An oven door is held shut on the road by a magnet on its right edge. Design the piece on the oven's front post that the magnet lands on.

Take the outer face of the post's side wall and the magnet's mid-height as datum. The magnet's face is 15 mm wide and 30 mm high, and reaches from 4 mm inside the datum to 11 mm outside it. The door may stand 1 mm off to either side. The post's wall is 1 mm stainless sheet with a notch 36 mm high, open to the front, where the magnet passes. The cabinet's side begins 12.5 mm outside the datum.

The magnet pulls with 80 N and must get its full grip. The piece is in plain view when the door is open, and gets steam and wet cloths. We need 4,000 a year.

The piece must be magnetic and must not rust in view, which points to ferritic stainless steel: 430, 2 mm thick. It is a flat plate, cut by laser and tumbled, with no bend.

For full grip the plate covers the magnet's face with 1 mm to spare on each side, from 5 mm inside the post's face to 12 mm outside. That stays 0.5 mm clear of the cabinet. The inner part is a tongue 34 mm high, which lies in the 36 mm notch and overlaps the magnet by 2 mm above and below.

Outside the post the plate is 60 mm high, 12 mm past the notch above and below. The rounded corners leave 11 mm of each to bear on the wall for welding. If the whole pull came at the magnet's outer edge, 11 mm from the weld, the stress along those 22 mm would be 80 x 11 / 14.7 = 60 MPa. Outer corners are rounded to 1 mm.

The part in FreeCAD (millimetres):

```python
"""Catch keeper."""

import FreeCAD as App
import Part
from FreeCAD import Vector

TRIM = 1
LINK = 2
HALF = 285
PAN_X = 282
DOOR_PLAY = 1  # each hinge may stand this far off its place in the door
CATCH_L = 30
CATCH_OUT = 15

x = PAN_X - HALF - TRIM
keeper = Part.makeBox(
    x + CATCH_OUT + DOOR_PLAY, LINK, 2 * CATCH_L, Vector(0, 0, -CATCH_L)
)
tab = Part.makeBox(
    DOOR_PLAY - x, LINK, CATCH_L + 4, Vector(x - DOOR_PLAY, 0, -(CATCH_L + 4) / 2)
)
keeper = keeper.fuse(tab).removeSplitter()

corners = []
for edge in keeper.Edges:
    along_y = abs(edge.tangentAt(edge.FirstParameter).y) > 0.99
    mid = edge.CenterOfMass
    at_end = abs(abs(mid.z) - CATCH_L) < 1e-4
    at_tab = abs(mid.x - (x - DOOR_PLAY)) < 1e-4
    if along_y and (at_end or at_tab):
        corners.append(edge)
keeper = keeper.makeFillet(1, corners)

result = keeper
Part.show(result)
```
